A pair of angular contact bearings fixes the screw of a linear slide. This cap clamps their outer rings in the housing. Datum: the housing's front face, on the screw's axis.
- Housing bore 28; the rings' front face lies 1.5 inside it, or up to 2 if the pair is narrow.
- Only the outer ring may be touched, outside 23 mm diameter.
- Housing threads: four M4 on a 36 mm circle.
- A 16 mm spacer turns in the middle, and a 23 mm lock nut turns from 6 in front of the datum.
- The screw thrusts with up to 2.1 kN either way, and 3.6 kN when the slide runs into a stop; the rings must not shift.
- Dry indoor use, 1,000 a year.

The cap must press on the rings and never on the housing. Its spigot is 2.3 long against a depth of 1.5, which leaves 0.8 under the flange, and still 0.3 with a pair that is 0.5 narrow.

Four M4 screws at 1.5 N m clamp with 4 × 1.5 / (0.2 × 0.004) = 7.5 kN, about twice the 3.6 kN. That load bends the flange between screw circle and ring. Steel, three times as stiff as aluminium, keeps it thin: 4.5, so that the cap ends 0.7 short of the lock nut.

The spigot is 27.9 outside, to enter the bore, and 23 inside, to bear on the outer ring alone. A 17 mm bore clears the spacer by 0.5 all round.

All these faces are round, so the cap is turned from free-cutting bar in one chucking, then drilled and blackened.

The part in CadQuery (millimetres):

```python
"""Bearing cap. z = 0 is the flange's inner face, 0.8 in front of the housing's front face; z points into the housing."""

import math
import cadquery as cq

EDGE = 0.3  # broken edges
CLEAR = {4: 4.5, 5: 5.5, 6: 6.6, 8: 9}
BEARING_WIDTH = 8
SPACER_LENGTH = 7.5
BLOCK_LENGTH = 25
BLOCK_SEAT, BLOCK_LIP = BLOCK_LENGTH - SPACER_LENGTH, 23
CAP_D, CAP_THICK, CAP_BORE, CAP_PILOT = 46, 4.5, 17, 27.9
CAP_GAP = 0.8  # the cap bears on the outer rings, not on the block, though a matched pair may be 0.5 narrow
CAP_SPIGOT = BLOCK_SEAT - 2 * BEARING_WIDTH + CAP_GAP
CAP_CIRCLE = 36
CAP_M = 4


def on_circle(d, angles, height=0):
    return [(d / 2 * math.cos(math.radians(a)), height + d / 2 * math.sin(math.radians(a))) for a in angles]


QUARTERS = (45, 135, 225, 315)
CAP_PLACES = on_circle(CAP_CIRCLE, QUARTERS)

cap = (
    cq.Workplane("XY")
    .circle(CAP_D / 2)
    .extrude(-CAP_THICK)
    .edges("%CIRCLE")
    .chamfer(EDGE)
    .faces(">Z")
    .workplane()
    .circle(CAP_PILOT / 2)
    .extrude(CAP_SPIGOT)
    .faces(">Z")
    .edges()
    .chamfer(EDGE)
    .faces(">Z")
    .workplane()
    .cboreHole(CAP_BORE, BLOCK_LIP, CAP_SPIGOT)  # the spigot bears on the outer ring alone
    .pushPoints(CAP_PLACES)
    .hole(CLEAR[CAP_M])
)

result = cap
```
